The base is the robot's tray: it faces the pads and carries everything inside. Sizes in mm from the robot's centre and the glass; drive items repeat half a turn round.

- Wheel bearing 21×5: X 73.5, foot Z 19.5, side load 85 N. Seal ring below it, radius 40–43.
- Gear pin Ø3: (92.8,-23), foot Z 19.5.
- Gears: on the wheel's axis Ø48.9, Z 24.5–31; on the pin Ø14.8, Z 24–32, and Ø26.4, Z 32–38.
- Motor can Ø27.7, 95 °C: axis Y -38.6, Z 35, face X 78, with 24×1.5 plate. Worm bearing 7×3 from X 102.8, thrust 40 N.
- Gear-case lid Z 32, screws (72,-61), (115.8,-12), (106.5,24), (50.5,23.2).
- Fan screws (±34,±23.8); duct from wheels to centre, gasketed lid Z 32.
- Cover: R68.5 about X ±72, waist 61.5, joint Z 29.5; screws (±118.7,±32.7), (-26,-46), bosses end Z 42.
- Tank screws (12.5,47), (98,43); mist seal Ø16×3.4 (-2.5,46.8).
- Waist board Z 29, screws (-14,-48.5), (10,-48.5); lamps (-8,-53.5), (4,-53.5), receiver (-2,-52) facing glass.
- Battery 55×29.4 at (-68.5,-42.7).
- Self-tapping screws: lid and cover 2.9×9.5, fan 2.9×13, tank 2.6×8, waist board 2.2×6.5.
- Rope Ø3.5, X -133.5.
- Pads Ø145 about X ±73.5, top Z 15.8, but for their hubs, Ø16.6, which rise into the floor to Z 18.6.

100,000 yearly.

Bearings, gear pins and motors must stay true to each other, so one moulding holds all but the wheels' upper bearings. It grips cans at 95 °C, where ABS would creep, so I use PC-ABS, injection moulded with a 2 mm floor, ribs mostly 1.4 mm thick and 0.7 degrees of draft.

Each bearing seat is 21.15 mm wide, with eight ribs that narrow it to 20.8. The ring crushes them, which centres it. Ribs cut to the can's curve cradle each motor. A pocket takes its plate, and three struts back the worm's bearing against the thrust.

Closed walls round the gears rise to Z 32. The duct's wall stops at 30.8 to leave room for the gasket. Its air ports lie inside the wheels' seal rings and outside the gear cases.

The cover's screws go up inside hollow posts, so short screws reach the bosses at Z 42. A notch under the rope's eye keeps the rope off the pad.

The model, in FreeCAD:

```python
"""Base."""

import math

import FreeCAD as App
import Part
from FreeCAD import Vector

WALL, RIB, DRAFT = 2, 1.4, 0.7  # of the mouldings
END_X, END_R, WAIST = 72, 68.5, 61.5
BASE_Z = 18
RIM_Z = 29.5
FLOOR_Z = BASE_Z + WALL
TRAY = [(2, BASE_Z), (0.6, 19.6), (0, RIM_Z)]
LIP = 1.4
LIP_Z = 31.5
TRAY_ROOM = [(3.8, FLOOR_Z), (2.8, 21), (2.4, LIP_Z)]
LAMP_D = 3
ROPE_X = -133.5
ROPE_EYE = 5
ROPE_NOTCH_Z = 22.5
COVER_SCREWS = [(118.7, 32.7), (118.7, -32.7), (-118.7, 32.7), (-118.7, -32.7), (-26, -46)]
POST_Z, POST_D, POST_BORE = 42, 9.2, 6.2
PILOT, CLEAR, BOSS = {2.9: 2.2, 2.6: 2, 2.2: 1.7}, {2.9: 3.3, 2.6: 3, 2.5: 2.8, 2.2: 2.6}, {2.9: 6.2, 2.6: 5.6, 2.2: 4.8}
WHEEL_X = 73.5
SPUR_M = 1
PINION_TEETH = 12
GEAR_TEETH = 48
WORM_M = 0.8
WORM_TEETH = 31
WORM_PITCH_D = 6.4
PIN_ANGLE, SPUR_CENTRES = -50, SPUR_M * (PINION_TEETH + GEAR_TEETH) / 2
PIN_AT = (WHEEL_X + SPUR_CENTRES * math.cos(math.radians(PIN_ANGLE)), SPUR_CENTRES * math.sin(math.radians(PIN_ANGLE)))
PIN_D = 3
PIN_Z = 19.5
PIN_BOSS = 7.4
END_PLAY = 0.2
PINION_Z = 24
PINION_H = 8
WORM_WHEEL_H = 6
GEAR_Z = 24.5
BEARING_D = 21
BEARING_W = 5
BEARING_Z = (19.5, 33.5)
BEARING_LEDGE = 18.6
SEAT_PLAY, CRUSH, CRUSH_RIBS = 0.15, 0.2, 8  # on the diameter of a bearing's seat, and of its ribs
MOTOR_X, MOTOR_Z = 78, PINION_Z + PINION_H + WORM_WHEEL_H / 2  # the motor's face and axis
MOTOR_Y = PIN_AT[1] - (WORM_M * WORM_TEETH + WORM_PITCH_D) / 2
MOTOR_D = 27.7
PLATE_T = 1.5
PLATE_W = 24
WORM_SHOULDER = 24.8
THRUST_D = 7
THRUST_W = 3
SADDLE_T = 1.35
SADDLE_X = MOTOR_X + WORM_SHOULDER + THRUST_W / 2
CRADLES, CRADLE_T, CRADLE_Z = (48, MOTOR_X - 1), 1.6, (28, 41.5)  # ribs that grip the can; their edges in base and lid
CASE_X, CASE_Y, CASE_NECK_X = (48, 109), (-54.3, 25.3), 62
CASE = [(CASE_NECK_X, CASE_Y[0], 2), (CASE_X[1], CASE_Y[0], 17), (CASE_X[1], CASE_Y[1], 25), (CASE_X[0], CASE_Y[1], 25), (CASE_X[0], -14.7, 22), (CASE_NECK_X, -22.8, 3)]
INNER_WALL = 1.6
SPLIT_Z = 32
LID_SCREWS = {(72, -61): (0, 5.5), (115.8, -12): (-5.5, 0), (106.5, 24): (-4, -4), (50.5, 23.2): (4, -4)}
STOP_X, GUIDE_Y, FLOOR_RIBS, FLOOR_RIB_R = MOTOR_X + PLATE_T + 0.95, PLATE_W / 2 + 0.15 + RIB / 2, 6, 26.3
BASE_RIBS = [*(((STOP_X, MOTOR_Y + side * 5), (STOP_X, MOTOR_Y + side * GUIDE_Y), RIB, 27) for side in (1, -1)),  # the pocket of the motor plate: its stops
             *(((MOTOR_X - 1.5, MOTOR_Y + side * GUIDE_Y), (STOP_X + 1, MOTOR_Y + side * GUIDE_Y), RIB, 26.5) for side in (1, -1)),  # and its sides
             *(((SADDLE_X + 2, MOTOR_Y + y), (CASE_X[1] + 0.3, MOTOR_Y + y), RIB, 29) for y in (4, 0, -4)),  # struts behind the worm's bearing
             ((CASE_X[1] - 0.5, 8), (137.9, 8), 1.2, 25), ((CASE_X[1] + 1, -12), (137.3, -12), 1.2, 25)]  # from the case to the end wall
DUCT_X, DUCT_Y, DUCT_BULGE = 43.2, 17.5, (28.5, 18.5, 33.3)  # the bulge round the fan: x at its foot, x and y at its top
DUCT = [(DUCT_X, -DUCT_Y, 4), (DUCT_X, DUCT_Y, 4), (DUCT_BULGE[0], DUCT_Y, 4), (*DUCT_BULGE[1:], 27), (-DUCT_BULGE[1], DUCT_BULGE[2], 27), (-DUCT_BULGE[0], DUCT_Y, 4)]
DUCT += [(-x, -y, r) for x, y, r in DUCT]
PORT_R = 39.5  # from the wheel's axis
GASKET_T = 1.5
GASKET_SQUEEZE = 0.3
DUCT_Z = SPLIT_Z - GASKET_T + GASKET_SQUEEZE
FAN_LUG_R = 41.5
FAN_LUG_ANGLE = 35
FAN_LUGS = [(sx * FAN_LUG_R * math.cos(math.radians(FAN_LUG_ANGLE)), sy * FAN_LUG_R * math.sin(math.radians(FAN_LUG_ANGLE))) for sx in (1, -1) for sy in (1, -1)]
FELT_R = (40, 43)
TANK_SCREWS = [(12.5, 47), (98, 43)]
NOZZLE_AT, NOZZLE_HOLE, NOZZLE_Z, NOZZLE_WIRE_X = (-2.5, 46.8), 8, 17.2, -15.6
MIST_SEAL_D = 16
PACK_AT = (-68.5, -42.7)
PACK_L = 55
PACK_PLAY = 0.7
WAIST_AT = (-2, -48.5)
WAIST_Z = 29
WAIST_HOLES = [(-12, 0), (12, 0)]
WAIST_LAMPS = [(-6, -5), (6, -5)]
WAIST_EYE = (0, -3.5)
UP = Vector(0, 0, 1)


def tan(angle):
    return math.tan(math.radians(angle))


def shifted(places, by):
    return [(by[0] + x, by[1] + y) for x, y in places]


def at_height(places, z):
    return [(x, y, z) for x, y in places]


def copies(shape, places):
    """A copy of the shape at each place."""
    return [shape.translated(Vector(*place)) for place in places]


def around(shapes, count, start=0):
    """Copies of the shapes, spread evenly about the Z axis."""
    return [shape.rotated(Vector(0, 0, 0), UP, start + i * 360 / count) for shape in shapes for i in range(count)]


def peanut(inset, z):
    """The waisted outline, drawn in by inset."""
    waist_r = (END_X**2 + WAIST**2 - END_R**2) / (2 * (END_R - WAIST))
    r = END_R - inset
    x, y = END_X - r * END_X / (waist_r + END_R), r * (waist_r + WAIST) / (waist_r + END_R)
    edges = []
    for s in (1, -1):
        edges.append(Part.Arc(Vector(s * x, -s * y, z), Vector(s * (END_X + r), 0, z), Vector(s * x, s * y, z)).toShape())
        edges.append(Part.Arc(Vector(s * x, s * y, z), Vector(0, s * (WAIST - inset), z), Vector(-s * x, s * y, z)).toShape())
    return Part.Wire(edges)


def plan(corners, grow=0.0, z=0.0):
    """An outline through corners (x, y, radius), anticlockwise, grown all round."""
    arcs = []
    for before, here, after in zip(corners[-1:] + corners[:-1], corners, corners[1:] + corners[:1]):
        p = Vector(*here[:2], z)
        u, v = (p - Vector(*before[:2], z)).normalize(), (Vector(*after[:2], z) - p).normalize()
        turn = math.copysign(1, u.cross(v).z)
        m, n = (Vector(w.y, -w.x, 0) * turn for w in (u, v))
        centre, r = p - (m + n) * (here[2] / (1 + m.dot(n))), here[2] + turn * grow
        arcs.append([centre + w * r for w in (m, (m + n).normalize(), n)])
    edges = []
    for a, b in zip(arcs, arcs[1:] + arcs[:1]):
        edges += [Part.Arc(*a).toShape(), Part.LineSegment(a[2], b[0]).toShape()]
    return Part.Wire(edges)


def oblong(x0, x1, y0, y1, r):
    return [(x0, y0, r), (x1, y0, r), (x1, y1, r), (x0, y1, r)]


def profile(points):
    """A half section through points (radius, height)."""
    return Part.Face(Part.makePolygon([Vector(r, 0, z) for r, z in [*points, points[0]]]))


def ruled(sections):
    return Part.makeLoft(sections, True, True)


def drafted(corners, grow, root, tip, draft=DRAFT):
    """An outline drawn from height root to height tip, where it has that growth; it widens toward the root."""
    return ruled([plan(corners, grow + abs(tip - root) * tan(draft), root), plan(corners, grow, tip)])


def turned(points, at=(0, 0)):
    """A half section revolved about an upright axis."""
    return profile(points).revolve(Vector(0, 0, 0), UP, 360).translated(Vector(*at, 0))


def peg(d, root, tip, at=(0, 0), draft=DRAFT):
    """A boss or a cored hole, d across at its tip."""
    return turned([(0, root), (d / 2 + abs(tip - root) * tan(draft), root), (d / 2, tip), (0, tip)], at)


def post(d, root, tip, blend=0.6):
    """A boss that stands free on a floor, blended into it."""
    r = d / 2 + (tip - root) * tan(DRAFT)
    points = [(r, root + blend), (d / 2, tip), (0, tip), (0, root), (r + blend, root)]
    points = [Vector(x, 0, z) for x, z in points]
    blend_r = 1.1 * blend
    middle = blend / 2 - (blend_r - math.sqrt(blend_r**2 - blend**2 / 2)) / math.sqrt(2)
    arc = Part.Arc(points[-1], Vector(r + middle, 0, root + middle), points[0]).toShape()
    section = Part.Face(Part.Wire([*Part.makePolygon(points).Edges, arc]))
    return section.revolve(Vector(0, 0, 0), UP, 360)


def seat(d, mouth, floor, lead_in=0.5, draft=0.0):
    """A blind hole with a lead-in, d across at its floor."""
    r, way = d / 2, math.copysign(lead_in, floor - mouth)
    return turned([(0, mouth), (r + 0.5, mouth), (r + abs(floor - mouth) * tan(draft), mouth + way), (r, floor), (0, floor)])


def pilot(size, mouth, floor):
    """The cored hole for a self-tapping screw."""
    return seat(PILOT[size], mouth, floor, draft=0.5)


def hole(d):
    """A hole through a wall, down from the origin."""
    return Part.makeCylinder(d / 2, WALL, Vector(0, 0, -WALL))


def rib(a, b, t, root, tip, draft=DRAFT):
    """A straight rib from a to b, t thick at its tip."""
    a, b = Vector(*a, 0), Vector(*b, 0)
    along = (b - a).normalize()
    across = Vector(-along.y, along.x, 0)
    sections = []
    for more, z in [(abs(tip - root) * tan(draft), root), (0, tip)]:
        end, side, lift = along * more, across * (t / 2 + more), Vector(0, 0, z)
        corners = [a - end - side + lift, b + end - side + lift, b + end + side + lift, a - end + side + lift]
        sections.append(Part.makePolygon([*corners, corners[0]]))
    return ruled(sections)


def rod(d, start, end):
    run = Vector(*end) - Vector(*start)
    return Part.makeCylinder(d / 2, run.Length, Vector(*start), run)


def band(corners, rows):
    """A wall along an outline, through rows of (inner growth, outer growth, height)."""
    return ruled([plan(corners, outer, z) for _, outer, z in rows]).cut(ruled([plan(corners, inner, z) for inner, _, z in rows]))


def wall_round(corners, top):
    """A wall on the base's floor, round that outline."""
    draft = (top - FLOOR_Z) * tan(DRAFT)
    return band(corners, [(-draft, INNER_WALL + draft, FLOOR_Z), (0, INNER_WALL, top)])


def washer(bore, d, t):
    return Part.makeCylinder(d / 2, t).cut(Part.makeCylinder(bore / 2, t))


def rope_way(width):
    """A slot from the rope's eye out through the end of the robot."""
    return oblong(ROPE_X - 15, ROPE_X + width / 2, -width / 2, width / 2, width / 2 - 0.1)


MIST_WIRE_WAY = oblong(NOZZLE_WIRE_X - 1.4, NOZZLE_AT[0], NOZZLE_AT[1] - 1.6, NOZZLE_AT[1] + 1.6, 1)


def along_motor(d, x0, x1):
    return rod(d, (x0, MOTOR_Y, MOTOR_Z), (x1, MOTOR_Y, MOTOR_Z))


def cradle(x, y0, y1, root, tip):
    """A rib that grips the motor's can."""
    return rib((x, y0), (x, y1), CRADLE_T, root, tip).cut(along_motor(MOTOR_D - 0.08, x - 5, x + 5))


def saddle():
    """The pocket that holds the worm's bearing sideways and both ways along the worm."""
    r, t, top = THRUST_D / 2, THRUST_W + 0.1, MOTOR_Z + THRUST_D / 2 - 0.5
    taper = (MOTOR_Z - FLOOR_Z) * tan(0.5)
    pocket = rib((0, -r - SADDLE_T), (0, r + SADDLE_T), t + 2 * SADDLE_T, FLOOR_Z, top, 0.5)
    pocket = pocket.cut([rib((0, taper - r), (0, r - taper), t - 2 * taper, top, FLOOR_Z, 0.5), rib((0, -r), (0, r), t, top, top - 0.6, 35)])
    pocket = pocket.cut(rib((-t, 0), (t, 0), THRUST_D - 1.6, top, MOTOR_Z - r + 0.8))  # clear of worm and inner ring
    pocket = pocket.fuse(rib((-t / 2 - 0.5, 0), (t / 2 + 0.5, 0), RIB, FLOOR_Z, MOTOR_Z - r)).removeSplitter()
    return pocket.translated(Vector(SADDLE_X, MOTOR_Y, 0))


def bearing_seat(mouth, floor):
    """The seat of a wheel bearing: wider than the ring, with ribs that the ring crushes."""
    lead_in = abs(floor - mouth) - BEARING_W + 0.5
    full = mouth + math.copysign(lead_in + 0.5, floor - mouth)
    room = seat(BEARING_D + SEAT_PLAY, mouth, floor, lead_in, DRAFT)
    crush_rib = turned([(0, mouth), (0.2, mouth), (1, full), (1, floor), (0, floor)], ((BEARING_D - CRUSH) / 2 + 1, 0))
    return room.cut(around([crush_rib], CRUSH_RIBS))


def make_base():
    """The black tray that carries everything."""
    bearing_top, pin_top = BEARING_Z[0] + BEARING_W, PINION_Z - END_PLAY
    base = ruled([peanut(*row) for row in TRAY])
    base = base.fuse(Part.Face(peanut(LIP, RIM_Z)).extrude(UP * (LIP_Z - RIM_Z)))
    base = base.cut(ruled([peanut(*row) for row in TRAY_ROOM]))

    # Wall of the suction duct
    base = base.fuse(wall_round(DUCT, DUCT_Z))

    # Wall of the gear case; seats of motor, worm and gear pin; bosses for lid and fan
    case = wall_round(CASE, SPLIT_Z).cut(along_motor(MOTOR_D - 0.08, CASE_NECK_X - 5, CASE_NECK_X + 5))
    base = base.fuse(around([case], 2))
    cradles = [cradle(x, MOTOR_Y - reach, MOTOR_Y + 13.4, FLOOR_Z, CRADLE_Z[0]) for x, reach in zip(CRADLES, (13.4, MOTOR_Y - CASE_Y[0] + 1))]
    base = base.fuse(around(cradles, 2))
    base = base.fuse(around([saddle(), *(rib(a, b, t, FLOOR_Z, top) for a, b, t, top in BASE_RIBS)], 2))
    base = base.fuse(around(copies(peg(PIN_BOSS, FLOOR_Z, pin_top), [PIN_AT]), 2))
    base = base.cut(around(copies(seat(PIN_D - 0.025, pin_top, PIN_Z), [PIN_AT]), 2))
    screws = [*LID_SCREWS, *FAN_LUGS[:2]]
    base = base.fuse(around(copies(peg(BOSS[2.9], FLOOR_Z, SPLIT_Z), screws), 2))
    base = base.cut(around(copies(pilot(2.9, SPLIT_Z, FLOOR_Z), screws), 2))

    # The wheel's bearing on a ribbed floor, and under it the lip that centres the wheel's seal
    wheel = [(WHEEL_X, 0)]
    base = base.fuse(around(copies(peg(BEARING_D + 2 * WALL, FLOOR_Z, bearing_top), wheel), 2))
    seal_lip = washer(2 * FELT_R[1] + 0.6, 2 * FELT_R[1] + 3, 1)
    base = base.fuse(around(copies(seal_lip, at_height(wheel, BASE_Z - 1)), 2))
    floor_ribs = around([rib((BEARING_D / 2 + 1, 0), (FLOOR_RIB_R, 0), RIB, FLOOR_Z, GEAR_Z - 1)], FLOOR_RIBS, 180 / FLOOR_RIBS)
    base = base.fuse(around([r.translated(Vector(WHEEL_X, 0, 0)) for r in floor_ribs], 2))
    rooms = [bearing_seat(bearing_top, BEARING_Z[0]), peg(BEARING_LEDGE, BASE_Z, FLOOR_Z, draft=0)]
    base = base.cut(around([room.translated(Vector(WHEEL_X, 0, 0)) for room in rooms], 2))

    # The air port, inside the seal and outside the gear case
    port = drafted(DUCT, -0.6, FLOOR_Z + 0.5, BASE_Z - 0.5, 0).common(peg(2 * PORT_R, BASE_Z - 1, FLOOR_Z + 1, (WHEEL_X, 0), 0))
    base = base.cut(around([port], 2))

    # Hollow posts, up which the cover's screws are driven
    base = base.fuse(copies(post(POST_D, FLOOR_Z, POST_Z), COVER_SCREWS))
    base = base.cut(copies(peg(POST_BORE, BASE_Z, POST_Z - WALL), COVER_SCREWS))
    base = base.cut(copies(hole(CLEAR[2.9]), at_height(COVER_SCREWS, POST_Z)))

    # Posts of the waist board, and the holes through which its lamps and receiver look
    waist_post = post(BOSS[2.2], FLOOR_Z, WAIST_Z).cut(pilot(2.2, WAIST_Z, FLOOR_Z))
    base = base.fuse(copies(waist_post, shifted(WAIST_HOLES, WAIST_AT)))
    base = base.cut(copies(hole(LAMP_D), at_height(shifted(WAIST_LAMPS, WAIST_AT), FLOOR_Z)))
    base = base.cut(copies(hole(5), at_height(shifted([WAIST_EYE], WAIST_AT), FLOOR_Z)))

    # The ends of the battery's bay
    pack_end = (PACK_L + RIB + 2 * PACK_PLAY) / 2
    base = base.fuse(copies(rib((0, -12), (0, -4), RIB, FLOOR_Z, RIM_Z + 0.5), shifted([(-pack_end, 0), (pack_end, 0)], PACK_AT)))

    # Pocket for the mist nozzle and its wires, and the holes for the tank's screws
    base = base.fuse([peg(MIST_SEAL_D + 3.6, BASE_Z, NOZZLE_Z - 1.6, NOZZLE_AT, 10), drafted(MIST_WIRE_WAY, 1.4, BASE_Z, NOZZLE_Z - 1, 10)])
    base = base.cut([peg(MIST_SEAL_D + 0.6, FLOOR_Z + 1, NOZZLE_Z, NOZZLE_AT), drafted(MIST_WIRE_WAY, 0, FLOOR_Z + 1, NOZZLE_Z + 0.5)])
    base = base.cut(copies(hole(NOZZLE_HOLE), [(*NOZZLE_AT, NOZZLE_Z)]))
    base = base.cut(copies(hole(CLEAR[2.6]), at_height(TANK_SCREWS, FLOOR_Z)))

    # The rope's eye: a tube tied to the end wall, over a notch that keeps the rope off the pad
    eye = [peg(ROPE_EYE + 3.6, FLOOR_Z, LIP_Z), rib((-5.2, 0), (0, 0), ROPE_EYE + 3.8, FLOOR_Z, ROPE_NOTCH_Z + WALL), rib((-5.2, 0), (-2, 0), 3, FLOOR_Z, RIM_Z)]
    base = base.fuse([part.translated(Vector(ROPE_X, 0, 0)) for part in eye])
    base = base.cut(peg(ROPE_EYE - 0.2, LIP_Z + 1, ROPE_NOTCH_Z - 0.5, (ROPE_X, 0)))
    base = base.cut(drafted(rope_way(ROPE_EYE), 0.1, BASE_Z - 1, ROPE_NOTCH_Z))
    return base.removeSplitter()


result = make_base()
Part.show(result)
```
